Customers change a floor robot's battery through its underside. Datum: the opening's outer front corner; x inward, y to the rear, heights up from the underside.

- Close an opening of 49 x 75.5 mm with 3 mm corners. A caster well of radius 24.2 about (63, -14.5) cuts into it.
- Continue the underside. Ahead of y 7.5 it rises forward at 3°. Around (-29, 11.5) it is hollowed for a brush: 7 high out to radius 18, curving down to 0 at radius 35.
- The seat is 2 mm up. Bosses for 2.9 mm screws stand at (44.3, 12.5) and (44.3, 63.5). The edge at x 0 has undercuts 8.8 wide and 3 deep, from 2 to 4.6 up, at y 48.5 and 65.5. Beside them the seat is cut away to the same height, through to the battery's bay.
- Hold a 195 g pack through a foam pad centred at (21.5, 37.5). A dropped parcel makes that 96 N.
- One screwdriver opens it.
- 200,000 a year.

The pack's 96 N has to be held while the customer undoes as little as possible. Two tabs hook into the undercuts and two screws hold the other side.

The door is moulded in ABS, 2 mm thick, and follows the slope and the brush hollow, so it lies flush. It has 0.3 mm of gap all round and 1° of draft.

Each tab is 8 mm wide and 1.8 mm thick. By leverage the tab side takes about 96 x 22.8 / 44.3 = 49 N. If one tab took it all at 2.3 mm of overhang, it would see about 26 MPa, which ABS stands.

Below each tab the door's edge is set back a little, so the outer mould half can form the tab's underside without a slide.

The screw holes are 3.4 mm, with a 6.2 mm seat sunk 0.8 mm. That leaves 1.2 mm under the heads.

The model, in build123d:

```python
"""Battery door, in the robot's frame: the brief's datum lies at (-63, -92.5, 10)."""

import math
from build123d import *

WALL = 2
THIN = 1.8
DRAFT = 0.6
SHUT_DRAFT = 3
BIG, MID, SMALL = 2.9, 2.6, 2.2  # thread-forming screws
CLEAR = {BIG: 3.4, MID: 3.1, SMALL: 2.7}
UNDER = 10
RAMP_Y, RAMP_ANGLE = -85, 3
DOOR = (-63, -14, -92.5, -17)
DOOR_SCREWS, DOOR_TABS = [(-18.7, -80), (-18.7, -29)], (-44, -27)
CASTER_Y = -107
CASTER_WELL_R = 23
BRUSH_AT = (92, -81)
DISH_R, DISH_FLAT_R, DISH_Z = 35, 18, 17


def slope(run, angle):
    return run * math.tan(math.radians(angle))


def twins(*points):
    return [(side * x, *rest) for x, *rest in points for side in (1, -1)]


def disc(r, *points):
    with BuildSketch() as s:
        with Locations(*points or [(0, 0)]):
            Circle(r)
    return s.sketch


def rect(x0, x1, y0, y1, r=0):
    with BuildSketch() as s:
        with Locations(((x0 + x1) / 2, (y0 + y1) / 2)):
            RectangleRounded(abs(x1 - x0), abs(y1 - y0), r) if r else Rectangle(abs(x1 - x0), abs(y1 - y0))
    return s.sketch


def facing_up(faces):
    return Sketch([face if face.normal_at().Z > 0 else -face for face in faces])


def outline(points, r=0):
    """A polygon. A corner is rounded by its third number, or else by r."""
    with BuildSketch() as s:
        Polygon(*[p[:2] for p in points], align=None)
        for x, y, *own in points:
            if radius := own[0] if own else r:
                fillet(s.vertices().sort_by_distance((x, y))[0], radius)
    return facing_up(s.sketch.faces())


def several(sketches):
    return Sketch([face for sketch in sketches for face in sketch.faces()])


def profile(*points):
    """A section through (r, z). A third number is the radius of an arc to the next point; positive turns clockwise."""
    with BuildSketch() as s:
        with BuildLine():
            for a, b in zip(points, points[1:] + points[:1]):
                RadiusArc(a[:2], b[:2], a[2]) if len(a) > 2 else Line(a[:2], b[:2])
        make_face()
    return s.sketch


def drafted(sketch, z0, z1, draft=DRAFT, on=Plane.XY):
    """The sketch at z0, extruded to z1 and narrowing on the way."""
    solids = []
    for face in sketch.faces():
        solid = Solid.extrude(Pos(0, 0, z0) * face, (0, 0, z1 - z0))
        if draft:
            solid = solid.draft([f for f in solid.faces() if abs(f.normal_at().Z) < 0.01], Plane((0, 0, z0), z_dir=(0, 0, z1 - z0)), draft)
        solids.append(on * solid)
    return Part(solids)


def turned(*points, at=(0, 0, 0), start=0, angle=360):
    return Pos(at) * Rot(0, 0, start) * Solid.revolve(Plane.XZ * profile(*points).face(), angle, Axis.Z)


ACROSS = Plane.YZ  # sketches in (y, z), extruded along x


def pad(sketch, z0, z1, draft=DRAFT, on=Plane.XY):
    add(drafted(sketch, z0, z1, draft, on))


def cut(*solids):
    add(list(solids), mode=Mode.SUBTRACT)


def pocket(sketch, z0, z1, draft=DRAFT, on=Plane.XY):
    cut(drafted(sketch, z0, z1, draft, on))


def holes(points, d, z0, z1):
    pocket(disc(d / 2, *points), z0, z1, 0)


FLOOR = UNDER + WALL
CASTER_AT = (0, CASTER_Y)


def ramp(up=0):
    return drafted(outline([(RAMP_Y, 0), (RAMP_Y, UNDER + up), (-160, UNDER + up + slope(160 + RAMP_Y, RAMP_ANGLE)), (-160, 0)]), -160, 160, 0, ACROSS)


def dishes(up=0):
    """The hollows that the brushes turn in."""
    run, rise = DISH_R - DISH_FLAT_R, DISH_Z - UNDER
    r = (run ** 2 + rise ** 2) / (2 * rise)
    return [turned((0, DISH_Z - r), (0, DISH_Z + up), (DISH_FLAT_R, DISH_Z + up, r + up), (DISH_FLAT_R + r + up, DISH_Z - r), at=(x, y, 0), start=90) for x, y in twins(BRUSH_AT)]


def door_outline(gap=0):
    return rect(DOOR[0] + gap, DOOR[1] - gap, DOOR[2] + gap, DOOR[3] - gap, 3) - disc(CASTER_WELL_R + 1.2 + gap, CASTER_AT)


def door_layer(up, swing=0):
    """All that lies under the underside, raised by up, near the battery door. swing: more room over the dish."""
    return Part().fuse(drafted(rect(-70, -5, -100, -10), 0, UNDER + up, 0), ramp(up), dishes(up + swing)[1])


def door_tabs():
    return several(rect(DOOR[0] - 1.8, DOOR[0] + 2.6, y - 4, y + 4, 0.6) for y in DOOR_TABS)


def tab_reliefs():
    return drafted(several(rect(DOOR[0] - 3, DOOR[0] + 0.55, y - 4.3, y + 4.3) for y in DOOR_TABS), UNDER, FLOOR, SHUT_DRAFT)


with BuildPart() as door:
    add(drafted(door_outline(0.3), UNDER, DISH_Z + 2, 1) & door_layer(WALL))
    cut(ramp(), dishes()[1], tab_reliefs())
    pad(door_tabs(), FLOOR, FLOOR + THIN, 0)
    holes(DOOR_SCREWS, 6.2, UNDER, UNDER + 0.8)
    holes(DOOR_SCREWS, CLEAR[BIG], UNDER, FLOOR)

result = door.part
```
